A load-holding valve is bolted to a grapple's cylinder. This line carries oil from the valve to the port at the cylinder's base, and the load hangs on it, so it may not be a hose.

- Both ends go into banjo eyes that lie in one plane and can be turned on their bolts before tightening.
- From the valve's eye, the other eye's centre lies 68 mm towards the barrel's axis and 69 mm along it.
- Each eye has a socket for the line: 10.1 mm bore, 6 mm deep, its mouth 24 mm from the eye's centre.
- Pressure 210 bar; up to 22 L/min on the return.
- The ports' positions vary a little from weld heat, and the line must not be strained by that.
- Two to a grapple, 400 a year.

The sockets call for 10 mm tube. With a 1.5 mm wall the bore is 7 mm, and 210 bar gives 21 × 7 / (2 × 1.5) = 49 MPa. The return flow runs at 9.5 m/s, which is brisk but lasts only 90 mm.

A straight pipe from eye to eye would be simplest. It would also be stiff along its length, so any error between the ports would load the joints. One right-angled bend gives a little both ways.

The bend's radius is 25 mm, two and a half times the tube's diameter. It leaves straight ends of 25 and 26 mm, so each socket takes its 6 mm of straight tube and the weld stays clear of the bend. The ends start 18 mm from the eyes' centres.

The tube is S355 and is welded to its eyes on a jig.

The part in CadQuery (millimetres):

```python
"""Short pipe."""

import cadquery as cq

PORTS_Z = (80, 272)
CHECK_VALVE_Z = 149
PIPE_D = 10
PIPE_WALL = 1.5
PIPE_R = 25
PIPE_FROM = 18
PIPE_RUNS = [abs(z - CHECK_VALVE_Z) for z in PORTS_Z]
CHECK_PORT_X = 68


def make_pipe(run):
    """From the valve's port, at the origin, down to the barrel's axis and along it."""
    path = (
        cq.Workplane("XY")
        .moveTo(PIPE_FROM, 0)
        .lineTo(CHECK_PORT_X - PIPE_R, 0)
        .tangentArcPoint((CHECK_PORT_X, PIPE_R), relative=False)
        .lineTo(CHECK_PORT_X, run - PIPE_FROM)
    )
    return (
        cq.Workplane("YZ", origin=(PIPE_FROM, 0, 0))
        .circle(PIPE_D / 2)
        .circle(PIPE_D / 2 - PIPE_WALL)
        .sweep(path)
    )


short_pipe = make_pipe(PIPE_RUNS[0])

result = short_pipe
```
